An intermediate gear carries the drive of a robot's brush roller across to the roller's own gear. It turns freely on a fixed 2 mm steel pin at about 820 rpm, in grease. On one side a 12-tooth pinion drives it at 13.8 mm centres. Opposite, in line, it drives a 24-tooth gear at 17.4 mm. Both have module 0.6 and shift +0.3, and the idler has 34 teeth. The driven gear takes 0.04 N m, and 0.15 N m when the roller jams. The teeth run in a band 3 mm wide. Along the pin there is 5.4 mm between the stops, 5.2 mm of it below the band's upper edge. Below the teeth, a wheel of 10.6 mm radius turns about the pinion's axis. 200,000 a year.

In a jam the tooth force is 0.15 / 0.0072 = 21 N. Since the three gears lie in line, both tooth forces push the same way and the pin carries 42 N. That load shapes the hub more than the teeth.

The gear is moulded in nylon with its teeth, 3 mm wide. The hub runs on past them to a length of 5 mm, which brings the mean pressure on the pin to 42 / (2 x 5) = 4.2 MPa. With the toothed width alone it would be 7 MPa. The peak doesn't fall with the mean: the teeth push 1 mm off the hub's middle, so the pressure is spread over 3 x 1.5 = 4.5 mm from the toothed end, where it reaches 2 x 42 / (2 x 4.5) = 9.3 MPa. Nylon bears that in a jam, when the gear stands still. The longer hub also keeps the gear from tilting, and it fills the room between the stops with 0.4 mm to spare. The bore is 2.2 mm.

The hub can't grow outward: the neighbouring wheel comes within 3.2 mm of the pin. At 5.2 mm diameter it clears that wheel by 0.6 mm. A ring recess 1 mm deep leaves a 2 mm web and evens out the wall.

The part in CadQuery (millimetres):

```python
"""Idler gear, upside down: z = 0 is the upper edge of its teeth, and the hub, which points down in place, ends at z = 5."""

import math
import cadquery as cq

WHEEL = (0.6, 34, -0.3)
BACKLASH = 0.05
FACE = 3
RECESS = 1
GEAR_BORE = 2.2
IDLER_HUB = 5


def polar(r, degrees):
    return r * math.cos(math.radians(degrees)), r * math.sin(math.radians(degrees))


def teeth(gear):
    """The outline of an involute gear of 20 degrees, with a tooth on +x."""
    m, n, shift = gear
    pitch, pressure = m * n / 2, math.radians(20)
    base, tip, root = pitch * math.cos(pressure), pitch + m * (1 + shift), pitch - m * (1.25 - shift)
    involute = lambda a: math.tan(a) - a
    half = lambda r: math.degrees((m * (math.pi / 2 + 2 * shift * math.tan(pressure)) - BACKLASH) / (2 * pitch) + involute(pressure) - involute(math.acos(min(base / r, 1))))
    at = lambda r, s, k: polar(r, 360 * k / n + s * half(r))
    low = max(base, root)
    middle = (low + tip) / 2
    outline = cq.Workplane("XY").moveTo(*at(root, 1, -1))
    for k in range(n):
        outline = outline.lineTo(*at(root, -1, k))
        if low > root:
            outline = outline.lineTo(*at(low, -1, k))
        outline = (
            outline.threePointArc(at(middle, -1, k), at(tip, -1, k))
            .lineTo(*at(tip, 1, k))
            .threePointArc(at(middle, 1, k), at(low, 1, k))
        )
        if low > root:
            outline = outline.lineTo(*at(root, 1, k))
    return outline.close()


recess = (
    cq.Workplane("XZ")
    .polyline([(2.6, 0), (2.8, RECESS), (7.4, RECESS), (7.6, 0)])
    .close()
    .revolve(360, (0, 0, 0), (0, 1, 0))
)

gear = (
    teeth(WHEEL)
    .extrude(FACE)
    .faces(">Z")
    .workplane(origin=(0, 0, FACE))
    .circle(5.2 / 2)
    .extrude(IDLER_HUB - FACE)
    .cut(recess)
    .faces(">Z")
    .workplane(origin=(0, 0, IDLER_HUB))
    .hole(GEAR_BORE)
)

result = gear
```
